Outer half of the gear case that lifts a toy robot's arm; two per robot, 120,000 a year. It closes on an inner half at z = 0. Datum: the arm's axis, z outward, y up.

- Output gear on the axis: teeth up to z = 3.8, then a 13 mm sleeve that runs out through this half.
- Gear pins, 2 mm, their outer ends at z = 8: at (6, -16.8), gear ending at z = 1.25; at (9.8, -6), gear ending at z = 4.
- Motor along y at x = -4.5, from y = -25.5 to -50.5: 20.1 mm wide, 15.1 thick, with 6.1 mm bearing bosses at both ends and terminals at x = -4.5 ± 6.6.
- Torso pegs, 3 mm, enter at z = 0: at y -5 and -42 on the left, y -7 and -42 on the right.
- The turning arm sweeps past at z = 9.7. The torso closes in round the outer face's edge.
- Output torque up to 0.3 N m. The grease must stay in.

The motor's thickness sets the depth. Half of 15.1 mm needs 7.55, so the tray is 7.6 deep inside. With a 1.5 mm wall it ends at z = 9.1, clear of the arm at 9.7.

I mould it in ABS as a plain tray that opens in one direction. Ribs before and behind the motor hold it lengthwise, and half-round seats take its bearing bosses. The output sleeve runs in a moulded bore of about 13.2 mm, some 5 mm long. A ball bearing isn't needed: 0.3 N m at the gear's 9 mm pitch radius is only 33 N.

Bosses hold the two gear pins and end 0.15 mm from their gears, which bounds the end play. The torso's pegs enter half holes in the rim, so the case is located as the torso closes. Two screws sink into tubes from the outer face, where they can be reached before the arm goes on. A bevel round that face clears the torso.

The part in FreeCAD (millimetres):

```python
"""Shoulder case outer."""

import math
import FreeCAD as App
import Part
from FreeCAD import Vector

LEAD_IN = 0.3  # chamfer of sockets and bores
RIB_DRAFT = 0.6
RIB = 1.2
PLAY = 0.15
FAR = 60  # deeper than any half shell
SCREW = (2.6, 8, 2.05, 2.8)
TUBE, HEAD_BORE, HEAD_SEAT, SPIGOT = 8, 5.4, 2.6, 4.4  # the tubes that the screw heads sink into
MODULE = 0.5
PINION = 10
WHEEL = 36
WORM_WHEEL = 30
CENTRES = MODULE * (PINION + WHEEL) / 2
WHEEL_T = 2.5
LONG_PINION_T = 7
GEAR_PIN = 2
WORM_PITCH_D = 6
MOTOR_LONG = 25
MOTOR_BOSS = 6.1
MOTOR_TAGS = 6.6
CASE_WALL = 1.5
CASE_HALF = 7.6
WORM_WHEEL_AT, SHOULDER_GEAR_AT, CLUTCH_FACE = (6, -16.8), -5.5, (-2.7, 3.8)
CASE_MOTOR = (WORM_WHEEL_AT[0] - (WORM_PITCH_D + MODULE * WORM_WHEEL) / 2, -25.5)
SHOULDER_CASE = ((-14.8, -54, 2), (5.8, -54, 2), (5.8, -32), (16, -29.5, 3), (20.2, -12, 5), (20.2, -0.5, 5), (4, 9.9, 5), (-6, 9.9, 5), (-14.8, 0, 5))
CASE_SCREWS, CASE_PEGS, CASE_PEG_D = ((-12.4, -15), (14, -26.6)), ((-14.8, -5), (-14.8, -42), (20.2, -7), (5.8, -42)), 3
CLUTCH_R = 6.5


def tan(degrees):
    return math.tan(math.radians(degrees))


def polar(radius, degrees, centre=(0, 0)):
    return centre[0] + radius * math.cos(math.radians(degrees)), centre[1] + radius * math.sin(math.radians(degrees))


def box(x0, x1, y0, y1):
    return (x0, y0), (x1, y0), (x1, y1), (x0, y1)


def grown(points, by):
    """A counter-clockwise polygon with every side moved outward."""
    out = []
    for a, b, c in zip((points[-1], *points), points, (*points[1:], points[0])):
        p = Vector(b[0] - a[0], b[1] - a[1], 0).normalize()
        q = Vector(c[0] - b[0], c[1] - b[1], 0).normalize()
        k = by / (1 + p.dot(q))
        out.append((b[0] + k * (p.y + q.y), b[1] - k * (p.x + q.x), *b[2:]))
    return tuple(out)


def outline(points, z=0, by=0):
    """A closed wire through corners (x, y) or (x, y, radius), moved outward by `by`."""
    moved = [Vector(p[0], p[1], z) for p in grown(points, by)]
    turns = []
    for a, b, c, given in zip(moved[-1:] + moved, moved, moved[1:] + moved[:1], points):
        if not given[2:]:
            turns.append([b])
            continue
        p, q = (b - a).normalize(), (c - b).normalize()
        radius, half = given[2] + by, p.getAngle(q) / 2
        reach = radius * math.tan(half)
        turns.append([b - p * reach, b + (q - p).normalize() * (radius * (1 / math.cos(half) - 1)), b + q * reach])
    edges = []
    for here, there in zip(turns, turns[1:] + turns[:1]):
        if here[1:]:
            edges.append(Part.Arc(*here).toShape())
        edges.append(Part.LineSegment(here[-1], there[0]).toShape())
    return Part.Wire(edges)


def joined(first, second):
    """The solid between two outlines whose sides are parallel in pairs."""
    faces = []
    for f in Part.makeLoft([first, second], True, True).Faces:
        round_side = any(isinstance(e.Curve, Part.Circle) for e in f.Edges)
        if isinstance(f.Surface, Part.BSplineSurface) and not round_side:
            f = Part.Face(f.OuterWire)
        faces.append(f)
    shell = Part.Shell(faces)
    shell.sewShape()
    return Part.makeSolid(shell)


def prism(points, z0, z1, draft):
    """An outline at z0, drawn to z1. It narrows on its way by the draft, and widens if that is negative."""
    return joined(outline(points, z0), outline(points, z1, -(z1 - z0) * tan(draft)))


def bore(at, d, z0, z1, draft=0.0):
    """A hole whose mouth, at z0, has a lead-in."""
    r, length = d / 2, z1 - z0 - LEAD_IN
    mouth = Part.makeCone(r + LEAD_IN + 0.1, r, LEAD_IN + 0.1, Vector(*at, z0 - 0.1))
    base = Vector(*at, z0 + LEAD_IN)
    if draft:
        hole = Part.makeCone(r, r - (z1 - z0) * tan(draft), length, base)
    else:
        hole = Part.makeCylinder(r, length, base)
    return mouth.fuse(hole)


def rod(at, heading, d, start, end):
    """A cylinder whose axis lies in the parting plane."""
    shape = Part.makeCylinder(d / 2, end - start, Vector(0, 0, start))
    turn = App.Rotation(Vector(0, 0, 1), heading) * App.Rotation(Vector(0, 1, 0), 90)
    shape.Placement = App.Placement(Vector(*at, 0), turn)
    return shape


def stud(at, d, start):
    """A round post from `start` out to the wall."""
    length = FAR - start
    return Part.makeCone(d / 2, d / 2 + length * tan(RIB_DRAFT), length, Vector(*at, start))


def bosses(places):
    """The tubes around the screws, each with its seam inside the nearby wall."""
    return [stud(at, TUBE, -0.8).rotated(Vector(*at, 0), Vector(0, 0, 1), 180 if at[0] < 0 else 0) for at in places]


def screw_hole(at):
    socket, clear, well = SPIGOT / 2 + 0.1, SCREW[3] / 2, HEAD_BORE / 2
    mouth = Part.makeCone(socket + LEAD_IN + 0.1, socket, LEAD_IN + 0.1, Vector(*at, -0.1))
    return mouth.multiFuse([
        Part.makeCylinder(socket, 1.1 - LEAD_IN, Vector(*at, LEAD_IN)),
        Part.makeCylinder(clear, HEAD_SEAT - 1.1, Vector(*at, 1.1)),
        Part.makeCone(well, well + FAR * tan(RIB_DRAFT), FAR - HEAD_SEAT, Vector(*at, HEAD_SEAT)),
    ])


def rib(points, start=-0.8):
    """A rib from `start` out to the wall."""
    return prism(points, start, FAR, -RIB_DRAFT)


def idler(a, b):
    """The place of a pin that lies one centre distance from both a and b, left of the line from a to b."""
    return polar(CENTRES, math.degrees(math.atan2(b[1] - a[1], b[0] - a[0]) + math.acos(math.dist(a, b) / 2 / CENTRES)), a)


def tray(points, depth, screws, ribs):
    """Half of a gear case, with its rim on z = 0. The screw heads sink into it."""
    outer = prism(grown(points, CASE_WALL), 0, depth + CASE_WALL, -RIB_DRAFT)
    cavity = prism(points, -0.4, depth, RIB_DRAFT).cut(ribs + bosses(screws))
    return outer.cut(cavity).cut([screw_hole(at) for at in screws])


def cradle(at):
    """Ribs before and behind a motor whose shaft points along +y, and the seats of its two bearings."""
    x, y = at
    ribs = [
        rib(box(x - 7, x + 4, y + 0.1, y + 0.1 + RIB)),
        rib(box(x - 4.5, x + 4.5, y - MOTOR_LONG - 0.1 - RIB, y - MOTOR_LONG - 0.1)),
    ]
    return ribs, rod(at, 90, MOTOR_BOSS, -MOTOR_LONG - 2, 2)


pins = ((WORM_WHEEL_AT, 1.4), (idler((0, 0), WORM_WHEEL_AT), SHOULDER_GEAR_AT + WHEEL_T + LONG_PINION_T + PLAY))
ribs, seat = cradle(CASE_MOTOR)
ribs += [stud(at, 4.4, start) for at, start in pins]
# a hub in each half of the case carries the output gear, and the two bound its end play
ribs.append(stud((0, 0), 2 * CLUTCH_R + 3, CLUTCH_FACE[1] + PLAY))

half = tray(SHOULDER_CASE, CASE_HALF, CASE_SCREWS, ribs)

# a bevel clears the torso
bevel = Part.makeCylinder(2 * FAR, FAR - CASE_HALF - 0.1, Vector(0, 0, CASE_HALF + 0.1))
bevel = bevel.cut(prism(grown(SHOULDER_CASE, CASE_WALL + 0.6), CASE_HALF, CASE_HALF + CASE_WALL + 0.1, 45))
half = half.cut(bevel)

rods = [seat]
rods += [rod((CASE_MOTOR[0] + k * MOTOR_TAGS, -53), -90, 2, 0, 4) for k in (1, -1)]
rods += [rod(at, 0 if at[0] > 0 else 180, CASE_PEG_D + 0.05, -0.4, 3) for at in CASE_PEGS]
half = half.cut(rods)

half = half.cut([bore(at, GEAR_PIN, start, 8.1) for at, start in pins])
half = half.cut(bore((0, 0), 2 * CLUTCH_R + 0.25, CLUTCH_FACE[1] + PLAY, FAR, RIB_DRAFT))

result = half.removeSplitter()
Part.show(result)
```
